A stepper in the round base of a small robot arm turns the arm through a ring gear. This part carries the motor. Heights count from the pillars it rests on, angles about the base axis.
- Pillars: five, 11 mm across, with M3 threads, on radius 64 at 0, 90, 144, 216 and 270°. Drum bore 141.
- The drum's upper half bears on the part over the pillars, at height 16; its screws pass through.
- Motor, hanging below at 270°: NEMA 17, pilot 22, M3 on a 31 square, 0.28 N m, 70 °C. Its 12-tooth pinion, module 1, meshes inside 84 teeth; play is set at assembly.
- An optical switch at 120°, radius 49, screws 17 apart, sits 6 below a vane that ends at height 10. Its lead comes from below.
- A 20 mm loom rises on the axis and twists ±170°; its pull must end here.
- Air should pass through.
- 20 a year.

The motor runs at 70 °C and its pinion pushes with 0.28 / 0.006 = 47 N. PETG softens near 80 °C and would creep under the motor screws, so the part is sintered in PA12, which needs no mould for 20 a year.

It is a disc 140.6 mm across and 4 thick. That thickness puts the switch on the plain top face, 6 mm below the vane's tip. Five 11 mm bosses rise to height 16 and pass the clamping force of the upper drum's screws into the pillars.

The centre distance is (84 − 12) / 2 = 36 mm. Pilot and screw holes are slots with 1 mm of radial travel, so the fitter slides the motor to set the mesh.

The loom passes a 26 mm hole with bevelled edges. A post in the hole reaches 6 mm below the disc, and the loom is tied to it. Two 30 mm openings let air through, and one also passes the switch's lead.

The model, in build123d:

```python
"""Motor deck. Here z counts from the underside of the base, so the tops of the pillars lie at z = 48."""

import math
from functools import cache
from typing import NamedTuple
from build123d import *

class Pinion(NamedTuple):
    """A bought steel pinion with plain teeth, no profile shift, and a hub that is tapped for set screws."""

    module: float
    teeth: int
    bore: float
    flat: float
    hub_r: float
    face: float
    thread: int
    screw_az: tuple


WALL = 4.5
PLAY = 0.2  # a side, where one print slips into another
NEMA_HOLES = 31
NEMA_PILOT = 22
SHAFT_D = 5
SHAFT_FLAT = 2
SENSOR_FOOT = 2
SENSOR_HOLES = 17
SET_SCREW_AZ = (0, 90)
BASE_PINION = Pinion(1, 12, SHAFT_D, SHAFT_FLAT, 7, 9, 3, SET_SCREW_AZ)
TIE_W = 2.5
DRUM_R = 75
BASE_SEAM = 64
BASE_TOP = 91
PILLAR_R = 64
PILLAR_D = 11
DECK_Z = 48
DECK_T = 4
DECK_HOLE = 26
PILLAR_AZ = (0, 90, 144, 216, 270)
DECK_TIE = (10.5, 44, 90)  # radius, height and bearing of the tie round the loom
DECK_VENTS, DECK_VENT_R, DECK_VENT_D = (65, 180), 42, 30
J1_RING = 84  # teeth of the ring gear; the motor is geared low and runs at reduced current, to stay cooler
J1_CENTRES = BASE_PINION.module * (J1_RING - BASE_PINION.teeth) / 2
J1_VANE_R = 49
J1_SENSOR_AZ = 120
J1_MOTOR_AZ = 270
MESH_SLOT = 1
Z = Vector(0, 0, 1)
BOTH = (1, -1)
ADD = Mode.ADD
CUT = Mode.SUBTRACT


def sin(degrees):
    return math.sin(math.radians(degrees))


def cos(degrees):
    return math.cos(math.radians(degrees))


def polar(r, az):
    return r * cos(az), r * sin(az)


def square(pitch):
    return [(a * pitch / 2, b * pitch / 2) for a in BOTH for b in BOTH]


def sensor_places(place):
    return [place * Pos(0, s * SENSOR_HOLES / 2, SENSOR_FOOT) for s in BOTH]


MOTOR_HOLES = square(NEMA_HOLES)
BASE_MOTOR = Rot(0, 0, J1_MOTOR_AZ) * Pos(J1_CENTRES, 0, DECK_Z)
BASE_SENSOR = Rot(0, 0, J1_SENSOR_AZ) * Pos(J1_VANE_R, 0, DECK_Z + DECK_T) * Rot(0, 0, 180)
HEAD_D = {2: 3.8, 3: 5.5, 4: 7}
FLAT_HEAD_D = 6.7
SHORT, LONG = 4, 5.7  # heat-set inserts


class Fixing(NamedTuple):
    """Screws of one size. Each place is the seat of a head; grip is the way from there to the insert or nut."""

    places: list
    length: float
    grip: float
    insert: float = 0
    sink: float = 0
    head: str = "Screw"
    nut: bool = False
    d: int = 3
    washer: bool = False


BASE_SENSOR_SCREWS = Fixing(sensor_places(BASE_SENSOR), 6, SENSOR_FOOT, SHORT)
BASE_BOLTS = Fixing([Pos(*polar(PILLAR_R, az), DECK_Z + 20) for az in PILLAR_AZ], 25, 20, LONG, BASE_TOP - DECK_Z)


def disc(r, z0, z1, mode=ADD, places=(Location(),)):
    """A cylinder along the z of each place."""
    with Locations(*[p * Pos(0, 0, (z0 + z1) / 2) for p in places]):
        Cylinder(r, abs(z1 - z0), mode=mode)


def plate(sketch, z0, z1, mode=ADD):
    extrude(Plane.XY.offset(z0) * sketch, amount=z1 - z0, dir=Z, mode=mode)


def turned(*profile, mode=ADD, place=Location()):
    """A profile of (r, z), revolved about the z of the place."""
    face = Face(Wire.make_polygon([(r, 0, z) for r, z in profile]))
    add(place * Solid.revolve(face, 360, Axis.Z), mode=mode)


def screw_holes(*fixings):
    """Clearance holes, with their counterbores or countersinks."""
    for f in fixings:
        disc(f.d / 2 + PLAY, -f.grip, 0, CUT, f.places)
        if f.sink:
            disc(HEAD_D[f.d] / 2 + 0.3, 0, f.sink, CUT, f.places)
        if f.head == "Countersunk screw":
            with Locations(*f.places):
                Cone(0, FLAT_HEAD_D / 2, FLAT_HEAD_D / 2, align=(Align.CENTER, Align.CENTER, Align.MAX), mode=CUT)


def insert_holes(*fixings, proud=0):
    """Holes for heat-set inserts, deep enough for the screws' tips."""
    for f in fixings:
        disc((f.d + 1) / 2, -max(f.length, f.grip + f.insert) - 1, proud - f.grip, CUT, f.places)


def mesh_slots(travel, angle=0):
    """Slots for a motor's pilot and screws, in which it slides to set its pinion's mesh."""
    with BuildSketch() as slots:
        SlotCenterToCenter(travel, NEMA_PILOT + PLAY, rotation=angle)
        with Locations(*MOTOR_HOLES):
            SlotCenterToCenter(travel, 3 + 2 * PLAY, rotation=angle)
    return slots.sketch


def sector(r0, r1, middle, arc):
    with BuildSketch() as ring:
        with BuildLine():
            inner, outer = (CenterArc((0, 0), r, middle - arc / 2, arc) for r in (r0, r1))
            Line(inner @ 0, outer @ 0)
            Line(inner @ 1, outer @ 1)
        make_face()
    return ring.sketch


def tie_post(tie, bore):
    """A post inside a cable bore, hung from its wall, to which the loom is tied."""
    r, z, az = tie
    arc, depth = math.degrees(6 / r), min(3, r / 3)
    plate(sector(r - depth, r, az, arc), z - 2, z + TIE_W + 5.5)
    plate(sector(r - depth, bore + 1, az, arc), z + TIE_W + 1.5, z + TIE_W + 5.5)


@cache
def make_motor_deck():
    with BuildPart() as deck:
        disc(DRUM_R - WALL - PLAY, DECK_Z, DECK_Z + DECK_T)
        disc(PILLAR_D / 2, DECK_Z, BASE_SEAM, places=[Pos(p.position.X, p.position.Y) for p in BASE_BOLTS.places])
        turned((0, DECK_Z), (DECK_HOLE / 2 + 1, DECK_Z), (DECK_HOLE / 2, DECK_Z + 1), (DECK_HOLE / 2, DECK_Z + DECK_T - 1), (DECK_HOLE / 2 + 1, DECK_Z + DECK_T), (0, DECK_Z + DECK_T), mode=CUT)
        disc(DECK_VENT_D / 2, DECK_Z, DECK_Z + DECK_T, CUT, [Pos(*polar(DECK_VENT_R, az)) for az in DECK_VENTS])
        extrude(BASE_MOTOR * mesh_slots(MESH_SLOT), amount=DECK_T, mode=CUT)
        tie_post(DECK_TIE, DECK_HOLE / 2 + 1)
        screw_holes(BASE_BOLTS)
        insert_holes(BASE_SENSOR_SCREWS)
    return deck.part


result = make_motor_deck()
```
